This piece closes the turbine end of a sprinkler's drum, joins it to the spray bar and passes 17 L/min between them. Measured from the bar's collar (z = 0, drum toward +z), it meets the bar's 31 mm collar and its socket, 22.9 mm wide and 8.5 mm deep with a 3 mm key; the drum's tongue, 22.5 to 23.8 mm in radius, which comes down to z = 8.5 and has a 3 mm key outside and three barbs inside that reach in to a radius of 22.05 mm; a 44.7 mm port plate to be backed at z = 12, whose jet guides reach down to z = 3.7 and out to 20.1 mm from the axis; a 2 mm pin on the axis, 10 mm long, with its tip at z = 8, and on it a 22 mm turbine that runs from z = 4.3 up and may wear down by 0.8 mm; and, 16 mm off the axis, a valve spring of 4.2 mm bore seated at z = 3.5 and a valve stem ending at z = 8.05 that may move 2 mm. Bar and drum are ASA, the drum is 50 mm across, the proof pressure is 6 bar, and the yearly need is 300,000.

At 6 bar the water pulls cover and drum apart with 0.6 MPa × π × 22.5² = 950 N. Over the tongue's 189 mm² that is 5.0 MPa on average, so I weld the joint: the cover is ASA like its neighbours, moulded along its axis.

The tongue goes into a 6 mm deep groove and is welded to its floor. The groove's inner wall ends at z = 12 and backs the port plate, which the water presses onto it. The fillet at the wall's foot is only 1 mm, which leaves the plate's jet guides 0.15 mm of room; they would meet a 1.8 mm fillet 0.15 mm too soon, and the plate wouldn't seat. The end wall is 3.5 mm thick. A spigot 8 mm long centres the cover in the bar, and a 0.3 mm ridge round it melts into the collar. Notches for both keys fix the angles.

The pin is pressed 5.5 mm deep into a boss on three 1.8 mm arms, which leave some 200 mm² for the water. A small post centres the valve spring and stops the stem after 2 mm.

CAD program (CadQuery, mm):

```python
"""Turbine cover. The drum's tongue is welded to the floor of its groove; the water presses the port plate tight onto the groove's inner wall."""

import math

import cadquery as cq

COLLAR_R = 15.5
DRUM_R = 25
SEAM_Z = 14.5
COVER_T, SPIGOT_R, SPIGOT_L, WELD_Z, TONGUE_R, RIDGE_H, SEAM_KEY = 3.5, 11.4, 8, 8.5, 23.8, 0.3, 5
PLATE_Z = 12
PLATE_R = 22.35
PLATE_BARB = 0.3
PIN_D = 2
PIN_TIGHT = 0.06
PIVOT_Z = -2
KEY_W = 3
BYPASS_X = 16
DISC_T = 1.4
LIFT = 2
SPRING_L = PLATE_Z - DISC_T - COVER_T


def turned(points):
    """Revolves a section of (r, z) about the Z axis."""
    return cq.Workplane("XZ").polyline(points).close().revolve(360, (0, 0, 0), (0, 1, 0))


def round_edge(body, r, radius):
    """Fillets the circular edge of radius r."""
    return body.edges("%CIRCLE").filter(lambda e: abs(e.radius() - r) < 0.01).fillet(radius)


def weld_ridge(r, z):
    """An energy director that points to -Z. It is drawn as moulded, inside the face that it melts into."""
    return turned([(r - RIDGE_H, z), (r - 0.03, z - RIDGE_H), (r + 0.03, z - RIDGE_H), (r + RIDGE_H, z)])


ledge = PLATE_R - PLATE_BARB - 0.15
cover = turned([(9.4, -SPIGOT_L), (SPIGOT_R - 0.1, -SPIGOT_L), (SPIGOT_R, 0), (DRUM_R - 0.3, 0), (DRUM_R, SEAM_Z), (TONGUE_R + 0.15, SEAM_Z), (TONGUE_R + 0.05, WELD_Z),
                (ledge + 0.05, WELD_Z), (ledge, PLATE_Z), (ledge - 1, PLATE_Z), (ledge - 1.1, COVER_T), (11.5, COVER_T), (9.3, 0)])
cover = round_edge(cover, DRUM_R - 0.3, 2.5)
cover = round_edge(cover, ledge - 1.1, 1)  # small enough to clear the port plate's jet guides
cover = cover.union(weld_ridge((SPIGOT_R + COLLAR_R) / 2, 0))

draft = 2 * SEAM_KEY * math.tan(math.radians(0.55))
for y, z, way in ((1 - SPIGOT_R, SEAM_KEY - SPIGOT_L, -1), (-DRUM_R, SEAM_Z - SEAM_KEY, 1)):  # notches for the keys of bar and drum
    notch = (
        cq.Workplane("XY", origin=(0, y, z))
        .rect(KEY_W + 0.05, 3)
        .workplane(offset=way * SEAM_KEY)
        .rect(KEY_W + 0.05 + draft, 3 + draft)
        .loft(ruled=True)
    )
    cover = cover.cut(notch)

# spider with the boss for the turbine's pin
spider = cq.Workplane("XY").polarArray(7, 0, 360, 3).rect(10, 1.8).extrude(COVER_T - 0.5)
hub = turned([(0, PIVOT_Z - 1.5), (2.5, PIVOT_Z - 1.5), (2.6, 0), (2.5, COVER_T), (0, COVER_T)])
pin_hole = cq.Workplane("XY", origin=(0, 0, PIVOT_Z)).circle((PIN_D - PIN_TIGHT) / 2).extrude(COVER_T - PIVOT_Z)
cover = cover.union(spider).union(hub).cut(pin_hole)

bypass_top = COVER_T + (SPRING_L - LIFT) / 2
bypass_boss = turned([(0, COVER_T), (1.9, COVER_T), (1.3, bypass_top), (0, bypass_top)])
cover = cover.union(bypass_boss.translate((BYPASS_X, 0, 0)))

result = cover
```
